- Connects a breaker drive's crank to the plate that squeezes its closing spring from below.
- Crank: radius 70 mm, with a 30 mm pin in a bush 34 mm outside and 20 long. There are 20.4 mm between its washers.
- Spring plate: 20 mm pin in a bush 23 mm outside and 20 long, in a 21 mm fork. It moves straight, from 570 to 710 mm below the crank's axis.
- The rod passes through the spring, whose bore is 126 mm and whose upper end lies 241 mm below the crank's axis. Above that it passes the spring's seat ring, 15 mm thick and of the same bore, and a deck opening of 140 × 30 mm.
- Pull: 25.2 kN charged, 8.8 kN spent; one cycle for each closing.
- Dry cabinet; 300 a year.

The lowest plate position less the crank radius fixes the centres: 710 - 70 = 640 mm. The load is a pull, so a flat bar with two eyes does the job, and at 300 a year I cut it by laser from 20 mm S355 plate. That thickness suits both bushes, the fork and the washers, but not as rolled: such plate can be up to about a millimetre over, and the crank leaves only 20.4 mm. So the faces of both eyes are milled to 20.0 mm at the most, zinc included.

The shank is 26 mm wide: 25 200/(26 × 20) = 48 MPa. It can't be much wider. With the crank level, the rod leans 43 mm off centre at the spring's top, and a 40 mm bar would touch the coils at 63. The seat ring is closer still: at its upper face the 26 mm bar reaches 45 + 13 = 58 mm, and its corners have 62.

The eyes are 56 and 46 mm across. Beside their bores of 34 and 23 mm they keep 22 and 23 mm of width, so 57 and 55 MPa. Radii of 30 mm lead the shank into them.

Both bores are reamed in one jig, which keeps them parallel and at their distance. Zinc plating is enough in the cabinet.

The model, in OpenSCAD:

```openscad
// Closing rod, lying flat: the origin is on the crank pin's axis, and +x runs down to the spring plate.

$fn = 96;
eps = 0.01;

LEVER_T = 20;
LINK_BUSH_D = 23;
CRANK_PIN_D = 30;
CLOSING_ROD = 640;

centres = CLOSING_ROD;
width = 26;
thickness = LEVER_T;
fillet_r = 30;
eyes = [[56, CRANK_PIN_D + 4], [46, LINK_BUSH_D]];  // outer diameter, hole

ends = [[0, 0], [centres, 0]];

module outline() {
    // rounds the inner corners where the bar meets the eyes
    offset(r = -fillet_r) offset(delta = fillet_r) {
        translate([0, -width / 2]) square([centres, width]);
        for (i = [0, 1])
            translate(ends[i]) circle(d = eyes[i][0]);
    }
}

module bar() {
    difference() {
        linear_extrude(thickness) outline();
        for (i = [0, 1])
            translate([ends[i][0], ends[i][1], -eps])
                cylinder(d = eyes[i][1], h = thickness + 2 * eps);
    }
}

bar();
```
